A drone's battery, 165 x 65 x 60 mm and 1.42 kg, is strapped on top of its body. We need the plate that it lies on. In a hard pull the battery presses down with 47 N.

From the aircraft's centre, x sideways and y aft, the plate rests on 5 mm standoffs with M3 threads at (±19.3, ±34.6), (±14.7, 95) and (±15.5, -115). Two upright camera plates reach it with tabs 12 mm long and 2.5 mm thick, centred at (±10.75, -100). The camera's lens, 14 mm across, ends at y -120 and tilts up to 40 degrees just under the plate. Two 5 mm battery wires come up on the centre line near y 97. A strap must pass round the plate.

Keep it light: it is the highest part of the frame. 1,000 a year.

The longest span is 80 mm, between the nose and the next standoffs. With 47 N spread over 165 mm, the moment there is at most 0.285 x 80² / 8 = 230 N mm. Across the windows 25 mm of width is left, so a 2 mm plate sees 230 / (25 x 2² / 6) = 14 MPa. That suits routed phenolic laminate with carbon cloth.

The plate is 220 mm long and up to 50 wide. It bulges at the middle standoffs to keep 4 mm beside their holes, and is narrow enough for a strap to go round.

A notch in the front edge opens the view of a raised camera, and one in the rear edge lets the battery wires out. Round-ended slots of 13.6 x 2.7 mm wedge the camera plates' tabs. Ten slanted windows, 7 x 10.5 mm, save about 2 g.

The button heads of the four middle M3 screws stand 1.65 mm above the plate. On the bare plate they would press into the battery's soft cells, which can short and burn. So a 3 mm pad of firm foam rubber is glued on top, cut to the plate's outline and as long as the battery, centred on the aircraft, with 7 mm holes round those heads. The foam is of a grade that takes at least 60 kPa to lose a quarter of its height, and even then it stands 0.6 mm over the heads. The 47 N on its 6,000 mm² is 8 kPa, which leaves room for the strap's pull. The pad adds about 4 g.

CAD program (build123d, mm):

```python
"""Top plate."""

from build123d import *

TOP_T = 2  # a 3 mm foam pad, glued on top, keeps the battery off the screw heads
CHEEK_T = 2.5
M3_CLEAR = 3.2
CORNERS = {"front left": (1, -1), "rear left": (1, 1), "rear right": (-1, 1), "front right": (-1, -1)}
MID_STANDOFF, NOSE_STANDOFF, TAIL_STANDOFF = (19.3, 34.6), (15.5, -115), (14.7, 95)
SLOT_W = 2.7
SLOT_L = 13.6
TOP_OUTLINE = [(6.5, -111, 6), (12, -120, 3), (19.5, -120, 4.5), (19.5, -51, 20), (25.5, -35, 10), (22, -23, 15), (22, 23, 15),
               (25.5, 35, 10), (16.5, 57, 25), (16.5, 85, 10), (19, 90, 6), (19, 100, 4), (9, 100, 3), (6, 88.5, 4)]
TOP_WINDOWS = [(46, 1), (17.5, 1), (-15.5, -1), (-39.5, 1), (-66.5, 1)]  # y, and the way that the outer edge is shifted
WINDOW_X, WINDOW_W, WINDOW_L, WINDOW_SLANT, WINDOW_R = 6.3, 7, 10.5, 4, 1.6
DIAMOND_Y, DIAMOND_L, DIAMOND_W = 60.5, 14, 9.5
WIDE_SLOT = (15.3, -94)  # second pair of tab slots, for a wider camera; the frame's bottom plate has none to match, and would need them too
CAMERA_W = 19
CAMERA_Y = -100
CHEEK_X = (CAMERA_W + CHEEK_T) / 2


def rounded(corners):
    """A face inside corners (x, y, radius)."""
    with BuildSketch() as face:
        Polygon(*[(x, y) for x, y, _ in corners], align=None)
        for x, y, radius in corners:
            if radius:
                fillet(face.vertices().sort_by_distance((x, y, 0))[0], radius)
    return face.sketch


def about_y(half):
    return half + [(-x, y, r) for x, y, r in reversed(half)]


def pair(x, y):
    return [(x, y), (-x, y)]


def four(x, y):
    return [(sx * x, sy * y) for sx, sy in CORNERS.values()]


MID_STANDOFFS = four(*MID_STANDOFF)
SHORT_STANDOFFS = MID_STANDOFFS + pair(*TAIL_STANDOFF)

with BuildPart() as plate:
    extrude(rounded(about_y(TOP_OUTLINE)), TOP_T, dir=(0, 0, 1))
    with BuildSketch():
        for y, way in TOP_WINDOWS:
            add(rounded([(WINDOW_X + u * WINDOW_W / 2, y + v * WINDOW_L / 2 + u * way * WINDOW_SLANT / 2, WINDOW_R)
                         for u, v in ((-1, -1), (1, -1), (1, 1), (-1, 1))]))
        with Locations((CHEEK_X, CAMERA_Y), WIDE_SLOT):
            SlotOverall(SLOT_L, SLOT_W, rotation=90)
        mirror(about=Plane.YZ)
        add(rounded([(u * DIAMOND_W / 2, DIAMOND_Y + v * DIAMOND_L / 2, WINDOW_R) for u, v in ((0, -1), (1, 0), (0, 1), (-1, 0))]))
    extrude(amount=TOP_T, mode=Mode.SUBTRACT)
    with Locations(*SHORT_STANDOFFS, *pair(*NOSE_STANDOFF)):
        Hole(M3_CLEAR / 2)

result = plate.part
```
